Design the rim of a wheel that pupils push onto a gearmotor by hand and can pull off again. Measured inboard from the wheel's middle plane, the acetal shaft ends at 8.1, the chassis's edges, above and below the shaft, are at 15, and the gearbox's face is at 17.1. Two bolt heads, 5.6 in diameter and 22.4 from the shaft's axis, stand out from that face to 14.7. The shaft is 5.4 in diameter with two flats 3.7 apart. A hollow rubber tyre stretches over the rim; its two beads have a free bore of 46, are 2.3 wide, and their outer faces are 23.4 apart. The wheel carries up to 4.7 N, slides sideways when the car turns, and takes 0.08 N m at a stall. The car runs indoors, and 8,000 rims are needed a year.

At 8,000 a year an injection mould pays, and ABS is tough enough for a wheel that gets knocked. The tyre's channel is an undercut, so two slides form it.

The bead seats are 47.6 in diameter and stretch the beads by 0.8 on the radius. Flanges of 51 hold them in. Between the seats a well of 45.2 gives one bead room to drop while the other is pulled over its flange.

The barrel ends 13 inboard, 2 clear of the chassis's edges and 1.7 clear of the bolt heads. Only the hub goes further, to 16, which takes in 7.9 of the shaft and stops 1.1 short of the gearbox. Its bore is loose on the shaft, but four pointed ribs stand 3.5 apart and crush by 0.2 in all on the flats; two more steady the round ends. A 0.6 lead-in starts the shaft.

Five spokes, hollowed from the back to keep their walls thin, join hub and barrel.

CAD program (CadQuery, mm):

```python
"""Rim. z is its axis and points outboard from the wheel's middle plane, so places inboard are negative."""

import math
import cadquery as cq

MOULD_R = 0.5
TRACK = 129
MOTOR_X = 38
BOX_W = 18.8
SHAFT_D = 5.4
SHAFT_FLATS = 3.7
SHAFT_OUT = 9
RIM_R, RIM_HALF, FLANGE_Z, SEAT_R, WELL_R, RIM_WALL = 25.5, 13, 11.7, 23.8, 22.6, 1.5
SPOKES, SPOKE_BACK, SPOKE_ROOT, SPOKE_TIP, SPOKE_FILLET, SPOKE_BLEND = 5, 7.4, 10.8, 5.6, 2.5, 0.5
BOWL_R, BOWL_Z, CAP_R, DIMPLE_R, PIP_R = 8.7, 7.8, 4.4, 15, 5.6
HUB_END, HUB_R, HUB_PLAY, HUB_GRIP, HUB_RIB, HUB_RIB_PITCH = -16, 4.5, 0.25, 0.2, 0.5, 2.2
SHAFT_END = MOTOR_X + BOX_W / 2 + SHAFT_OUT - TRACK / 2
DRAFT = 0.6


def corners(face, *places):
    """A face's vertices at those places."""
    return [min(face.Vertices(), key=lambda v: math.dist((v.X, v.Y), at)) for at in places]


def rounded(points, *fillets):
    """A polygon with rounded corners; each fillet is a radius and its places."""
    face = cq.Face.makeFromWires(cq.Wire.makePolygon([cq.Vector(*p) for p in points], close=True))
    for radius, places in fillets:
        face = face.fillet2D(radius, corners(face, *places))
    return cq.Sketch().face(face.outerWire())


def polar(r, degrees):
    return r * math.cos(math.radians(degrees)), r * math.sin(math.radians(degrees))


def flatted(d, flats):
    """A circle with two flats, parallel to x, at the hub's end."""
    r, y = d / 2, flats / 2
    x = math.sqrt(r**2 - y**2)
    return (
        cq.Workplane("XY", origin=(0, 0, HUB_END))
        .moveTo(x, -y)
        .threePointArc((r, 0), (x, y))
        .lineTo(-x, y)
        .threePointArc((-r, 0), (-x, -y))
        .close()
    )


def star(inset=0.0):
    """The five tapered spokes, seen along the axle."""
    points, roots = [], []
    for n in range(SPOKES):
        turn = 360 * n / SPOKES
        c, s = polar(1, turn)
        x = SEAT_R - 0.6 - 2 * inset
        for way in (-1, 1):
            y = way * (SPOKE_TIP / 2 - inset * 0.7)
            points.append((c * x - s * y, s * x + c * y))
        roots.append(polar(SPOKE_ROOT - 1.2 * inset, turn + 180 / SPOKES))
        points.append(roots[-1])
    return rounded(points, (SPOKE_FILLET + inset, roots))


def spoke_dome(drop=0.0):
    """The solid under the spokes' slightly crowned faces."""
    return (
        cq.Workplane("XZ")
        .moveTo(BOWL_R + drop, RIM_HALF - 0.6 - drop)
        .radiusArc((SEAT_R, RIM_HALF - 2.4 - drop), 90)
        .lineTo(SEAT_R, SPOKE_BACK)
        .lineTo(BOWL_R - 1.8 + 1.3 * drop, SPOKE_BACK)
        .close()
        .revolve(360, (0, 0), (0, 1))
    )


bore = WELL_R - RIM_WALL
back = cq.Workplane("XY", origin=(0, 0, SPOKE_BACK))
spokes = back.placeSketch(star()).extrude(RIM_HALF - SPOKE_BACK, taper=2).intersect(spoke_dome())
spokes = (
    spokes.faces(">Z")
    .edges()
    .filter(lambda e: math.hypot(e.Center().x, e.Center().y) < SEAT_R - 2)
    .fillet(SPOKE_BLEND)
)
# the spokes are channels, open to the back
hollows = (
    cq.Workplane("XY", origin=(0, 0, SPOKE_BACK))
    .placeSketch(star(RIM_WALL))
    .extrude(RIM_HALF - SPOKE_BACK, taper=2)
    .intersect(spoke_dome(RIM_WALL + 0.1))
)

# two flanges, two bead seats and a well
outside = [(RIM_R, RIM_HALF), (RIM_R, FLANGE_Z + 0.1), (SEAT_R, FLANGE_Z), (SEAT_R, 8), (WELL_R, 6)]
inside = [(SEAT_R - 1.3, -RIM_HALF), (SEAT_R - RIM_WALL, -8.6), (bore + 0.2, -6.6), (bore, SPOKE_BACK), (SEAT_R - RIM_WALL, SPOKE_BACK + 1.2)]
lip = [(SEAT_R - 1.1, RIM_HALF - 0.5), (RIM_R - 1.3, RIM_HALF - 0.5), (RIM_R - 1.1, RIM_HALF)]
barrel = rounded(
    [*outside, *((r, -z) for r, z in outside[::-1]), *inside, *lip],
    (MOULD_R, [(SEAT_R, FLANGE_Z), (SEAT_R, -FLANGE_Z)]),
    (2, [(WELL_R, 6), (WELL_R, -6), inside[1]]),
    (SPOKE_BLEND, [lip[0]]),
)
rim = cq.Workplane("XZ").placeSketch(barrel).revolve(360, (0, 0), (0, 1)).union(spokes).cut(hollows)

# the bowl's floor, its cap and the hub
floor = BOWL_Z - RIM_WALL
middle = rounded(
    [(0, HUB_END), (HUB_R, HUB_END), (HUB_R + 0.3, floor), (BOWL_R - 0.9, floor), (BOWL_R, SPOKE_BACK), (BOWL_R - 1, BOWL_Z),
     (CAP_R + 0.2, BOWL_Z), (CAP_R, BOWL_Z + 1.8), (0, BOWL_Z + 1.8)],
    (MOULD_R, [(HUB_R + 0.3, floor), (CAP_R + 0.2, BOWL_Z), (CAP_R, BOWL_Z + 1.8)]),
)
rim = rim.union(cq.Workplane("XZ").placeSketch(middle).revolve(360, (0, 0), (0, 1)))

pips = (
    cq.Workplane("XY", origin=(0, 0, BOWL_Z))
    .polarArray(PIP_R, 180 / SPOKES, 360, SPOKES)
    .eachpoint(lambda loc: cq.Solid.makeCone(0.55, 0.4, 0.5).moved(loc), useLocalCoordinates=True)
)
dimples = (
    cq.Workplane("XY", origin=(0, 0, RIM_HALF - 1.4))
    .polarArray(DIMPLE_R, 0, 360, SPOKES)
    .eachpoint(lambda loc: cq.Solid.makeCone(0.5, 0.9, 1).moved(loc), useLocalCoordinates=True)
)
rim = rim.union(pips).cut(dimples)

# Socket for the TT gearmotor's shaft, 5.4 with flats of 3.7; its floor stops on the shaft's end
rim = rim.cut(flatted(SHAFT_D + HUB_PLAY, SHAFT_FLATS + HUB_PLAY).extrude(SHAFT_END - HUB_END, taper=DRAFT))

# pointed ribs: four crush on the flats, and two steady the round ends
ribs = (
    cq.Workplane("XY", origin=(0, 0, HUB_END))
    .rarray(HUB_RIB_PITCH, SHAFT_FLATS - HUB_GRIP + 2 * HUB_RIB, 2, 2)
    .polygon(4, 2 * HUB_RIB)
    .extrude(SHAFT_END - HUB_END)
)
end_ribs = (
    cq.Workplane("XY", origin=(0, 0, HUB_END))
    .pushPoints([(way * (SHAFT_D / 2 + HUB_RIB), 0) for way in (-1, 1)])
    .polygon(4, 2 * HUB_RIB)
    .extrude(SHAFT_END - HUB_END)
)
rim = rim.union(ribs).union(end_ribs)
rim = rim.cut(flatted(SHAFT_D + 0.6, SHAFT_FLATS + 0.6).extrude(0.6, taper=35))
rim = rim.cut(cq.Workplane(obj=cq.Solid.makeCone(1.7, 1.5, BOWL_Z - SHAFT_END, cq.Vector(0, 0, SHAFT_END))))  # cored

result = rim
```
